Wanted, at 120 a year: the rear cover of a robot's tilting screen head. Depths are from the glass's front, heights from the face's centre. It meets the front frame at 18 mm depth, where the outline is 178 × 266 mm with 36 mm corners and 2.5 mm walls. A metal plate's back is at 13 mm, with M3 threads in front of its holes, 78 mm to each side and 104 mm up and down. The tilt axis lies 48 mm deep and 78 mm low; about it the neck's joint sweeps a radius of 49 mm. A servo fills 48 to 83 mm to one side, down to 59 mm depth. The neck, 56 mm across, enters from below and behind, and ends in a drum 57 mm wide of 52 mm radius about the tilt axis. The head moves 20° up and 10° down past it, and no finger may get in. Guests grip and push the cover.

The drum sets the depth. With 1.5 mm of play it needs a radius of 53.5 mm about an axis 48 mm deep, so the slot's upper edge, 13 mm above that axis, lies 100 mm deep inside; with a 2 mm wall the cover ends at 102. Only the lower part needs this, so the shape slopes forward toward the top and saves bulk there. At the servo's depth it is still 172 mm wide.

- **Slot:** 60 mm wide and open downward, it leaves 1.5 mm beside the drum, and its upper edge rides about 1.5 mm over the drum at every tilt. Fingers stay out there, but in front of the neck the slot alone doesn't stop them: between the frame's chin and the neck lies a gap up to 60 mm wide, 27 mm long with the head fully down and 54 mm with it fully up. A finger would get through it to the joint, which comes within 20 mm of the metal plate as the head nods. So a bellows must close this gap; the cover has the grooves for it, but the bellows itself is still lacking. Walls 2 mm thick line the slot's sides and stiffen its edges.
- **Grooves for the bellows:** rubber alone would bend aside under a finger, so four steel rods, 3 mm thick and 70 mm long, lie across its folds. Their ends slide in a groove on each side of the slot, 4 mm high and 6 mm deep, 125 mm below the face's centre. The grooves are sunk outward, since rims standing into the slot would meet the neck. They are open in front and slip over the rods as the cover goes on from behind; the metal plate, 1 mm ahead, then keeps the rods in.
- **Asked of the neck's designer:** the bellows itself, of rubber-coated fabric 59 mm wide, which follows from 27 to 57 mm and leaves at most 10 mm free between rods. Ahead of the first rod it is only 55 mm wide, since it passes through a 56 mm opening in the metal plate there. It is glued inside the frame's chin and to a collar round the neck's front half, 48 mm below the tilt axis. The collar is 5 mm thick, 57 mm wide and square in front, and so fills the corners beside the round neck. Until the bellows is in, the gap is open and the robot mustn't meet guests.
- **Joint with the frame:** a lip enters the frame by 2 mm and centres the cover, and a ledge behind it closes the view.
- **Screws:** four deep bosses stand on the metal plate. The heads sit on 3 mm floors, so tightening doesn't bend the skin.

Such a double-curved, undercut shape is printed in PA12 without a tool, then filled, sanded and painted.

The part in FreeCAD (millimetres):

```python
"""Head back."""

import math

import FreeCAD as App
import Part
from FreeCAD import Vector

CLEAR = {2.5: 2.9, 3: 3.4, 4: 4.5, 5: 5.5, 6: 6.6}
COVER = 2.5
NECK_D = 56
TILT_DEPTH = 48
TILT_DROP = 78
HOOD_GAP = 1.5
CHEEK_R = 20
HEAD_W = 178
HEAD_H = 266
HEAD_R = 36
FRAME_D = 18
HEAD_BACK = [(FRAME_D, HEAD_W, -133, 133, HEAD_R), (34, 177, -133, 131, 36), (52, 174, -131, 117, 36), (70, 169, -127, 74, 36), (89, 158, -120, 10, 34), (102, 116, -108, -41, 26)]  # y, width, bottom, top, corner
HEAD_D, DOME_T, NECK_SLOT_W, NECK_SLOT_TOP = HEAD_BACK[-1][0], 2, NECK_D + 4, 13 - TILT_DROP
HEAD_PLATE_Y = 10
HEAD_PLATE_T = 3
HEAD_PLATE_BACK = HEAD_PLATE_Y + HEAD_PLATE_T
BACK_SCREWS = (156, 208)
BOSS_D = 9
BOSS_FLOOR = 3
RAIL_X, RAIL_YS, RAIL_ZS, RAIL_WALL = 38, (HEAD_PLATE_BACK + 1, 60), (-129, -121), 2  # beside the neck's slot, with grooves for the rods of the bellows
REAR = Vector(0, 1, 0)


def grid(width, length, x=0, y=0):
    """The four corners of a rectangle about x, y."""
    return [(x + i * width / 2, y + j * length / 2) for i in (-1, 1) for j in (-1, 1)]


def slab(xs, ys, zs):
    """A box between two values of x, of y and of z."""
    return Part.makeBox(*(abs(b - a) for a, b in (xs, ys, zs)), Vector(min(xs), min(ys), min(zs)))


def stack(places, *steps):
    """Cylinders along y at each x, z, each as diameter, from, to."""
    return [Part.makeCylinder(d / 2, top - low, Vector(x, low, z), REAR) for x, z in places for d, low, top in steps]


def pad(y, width, height, radius, z=0):
    """The outline of a rounded rectangle that faces the front, at y."""
    w, h = width / 2, height / 2
    a, b = w - radius, h - radius
    k = radius * math.sqrt(0.5)

    def at(x, up):
        return Vector(x, y, z + up)

    curves = [
        Part.LineSegment(at(-w, b), at(-w, -b)),
        Part.Arc(at(-w, -b), at(-a - k, -b - k), at(-a, -h)),
        Part.LineSegment(at(-a, -h), at(a, -h)),
        Part.Arc(at(a, -h), at(a + k, -b - k), at(w, -b)),
        Part.LineSegment(at(w, -b), at(w, b)),
        Part.Arc(at(w, b), at(a + k, b + k), at(a, h)),
        Part.LineSegment(at(a, h), at(-a, h)),
        Part.Arc(at(-a, h), at(-a - k, b + k), at(-w, b)),
    ]
    return Part.Wire([curve.toShape() for curve in curves])


def extrude(outline, depth):
    """The outline filled and drawn out to the rear."""
    return Part.Face(outline).extrude(REAR * depth)


def head_outline(y, inset):
    return pad(y, HEAD_W - 2 * inset, HEAD_H - 2 * inset, HEAD_R - inset)


def head_dome(inset):
    """The head's back as a solid, that far inside the skin."""
    outlines = [pad(y - inset * (y - FRAME_D) / (HEAD_D - FRAME_D), w - 2 * inset, top - low - 2 * inset, r - inset, (low + top) / 2) for y, w, low, top, r in HEAD_BACK]
    return Part.makeLoft(outlines, True, False, False, 8)


bosses = grid(*BACK_SCREWS)
part = head_dome(0).cut(head_dome(DOME_T))

# lip that enters the frame, on a ledge
lip = extrude(head_outline(FRAME_D - 2, COVER + 0.3), 2.5)
lip = lip.fuse(extrude(head_outline(FRAME_D + 0.3, 1.5), 2))
lip = lip.cut(extrude(head_outline(0, COVER + 2), 2 * FRAME_D))
part = part.fuse(lip).removeSplitter()

# screw bosses, and the cheeks of the neck's slot
inside = slab((-NECK_SLOT_W / 2 - 2, NECK_SLOT_W / 2 + 2), (FRAME_D + 1, HEAD_D), (-HEAD_H, -TILT_DROP - CHEEK_R - 5))
inside = inside.multiFuse([
    slab((-NECK_SLOT_W / 2 - 2, NECK_SLOT_W / 2 + 2), (TILT_DEPTH + CHEEK_R + 5, HEAD_D), (-HEAD_H, NECK_SLOT_TOP - 2)),
    slab((-RAIL_X, RAIL_X), (FRAME_D + 1, RAIL_YS[1]), (-HEAD_H, RAIL_ZS[1])),  # rails for the bellows
] + stack(bosses, (BOSS_D + 1, FRAME_D + 1, HEAD_D))).removeSplitter()
part = part.fuse(inside.common(head_dome(1))).removeSplitter()

part = part.multiFuse(stack(bosses, (BOSS_D + 1, HEAD_PLATE_BACK, FRAME_D + 1))).removeSplitter()
part = part.cut(stack(bosses, (CLEAR[3], 0, HEAD_D), (6.5, HEAD_PLATE_BACK + BOSS_FLOOR, HEAD_D)))
part = part.fuse(slab((-RAIL_X, RAIL_X), (RAIL_YS[0], FRAME_D + 1), RAIL_ZS)).removeSplitter()  # the rails reach on into the frame
part = part.cut(slab((RAIL_WALL - RAIL_X, RAIL_X - RAIL_WALL), (HEAD_PLATE_BACK, RAIL_YS[1] - RAIL_WALL), (RAIL_ZS[0] + RAIL_WALL, RAIL_ZS[1] - RAIL_WALL)))  # their grooves, open in front
part = part.cut(extrude(pad(0, NECK_SLOT_W, HEAD_H, HOOD_GAP, NECK_SLOT_TOP - HEAD_H / 2), HEAD_D + 1))

result = part.removeSplitter()
Part.show(result)
```
